- Job: joins a tool magazine's steel arm to the machined upright pad of a CNC router, and lets the fitter level the magazine.
- Datum: the centre of the pad's four M12 threads, on a 130 x 130 mm square; positions as seen from the magazine.
- The arm, 90 wide and 160 mm high, ends square on the datum.
- Leads and hoses in bundles up to 12 mm run along the arm's left side, 63 mm from the datum and from 27 mm below it to 25 mm above. They continue into the hollow router frame.
- The motor's conduit enters through an M20x1.5 gland, 108 mm below the datum.
- Load at the pad: 543 N m downward and 141 N m sideways.
- The tools' change point lies 477 mm out. Its height must be adjustable to tenths of a millimetre, then stay fixed.
- Indoor wood dust; 200 a year.

A pad that is slightly out of upright tilts the whole magazine, so the flange must be adjustable as well as strong. Four M8 jack screws stand at 140 x 176 mm. A tilt of 0.1 mm over 176 mm moves the change point 0.1 / 176 × 477 = 0.27 mm. Once level, the flange is shimmed and bolted, and the router is reamed through two 8 mm dowel holes that keep the setting.

It is S235 plate, laser cut and welded to the arm. The face, dowel holes and threads are machined after stress relief, because welding would pull them out of true.

The worst bolt takes 543 / 0.26 + 141 / 0.26 = 2.6 kN, 20 mm outside the arm's wall. On a 40 mm strip of the 14 mm plate that is about 40 MPa. The same thickness gives the jack screws 14 mm of thread.

An 18 x 76 mm window passes the leads and leaves 9 mm to the arm for the weld. The gland has its own thread below.

The model, in build123d:

```python
"""Flange. Origin: on the arm's axis, in the face that meets the router."""

from build123d import *

CLEAR = {4: 4.5, 6: 6.6, 8: 9, 10: 11, 12: 13.5}  # clearance holes, ISO 273
BEAM_TOP = 210
ARM_H = 160
FLANGE_W, FLANGE_T, FLANGE_RIM = 170, 14, 20
FLANGE_BOLTS, JACK_SCREWS = (130, 130), (140, 176)  # four M12 into the router, four M8 that level it for shimming
FLANGE_DOWEL_D, FLANGE_DOWELS = 8, [(-70, -112), (70, -112)]  # the router is reamed through these once the magazine is level
WINDOW_X, WINDOW_W, WINDOW_H = -63, 18, 76  # the way for leads and hoses
GLAND_D = 20
GLAND_Z = 22
ARM_Z = BEAM_TOP - ARM_H / 2
JACK_XY = [tuple(p.position)[:2] for p in GridLocations(*JACK_SCREWS, 2, 2)]

with BuildPart() as flange:
    with BuildSketch():
        with Locations((0, -ARM_Z)):
            RectangleRounded(FLANGE_W, BEAM_TOP + FLANGE_RIM, 8, align=(Align.CENTER, Align.MIN))
        with Locations((WINDOW_X, 0)):
            SlotOverall(WINDOW_H, WINDOW_W, rotation=90, mode=Mode.SUBTRACT)
    extrude(amount=FLANGE_T)
    with GridLocations(*FLANGE_BOLTS, 2, 2):
        Hole(CLEAR[12] / 2)
    for d, places in (8, JACK_XY), (FLANGE_DOWEL_D, FLANGE_DOWELS), (GLAND_D, [(0, GLAND_Z - ARM_Z)]):
        with Locations(places):
            Hole(d / 2)

result = flange.part
```
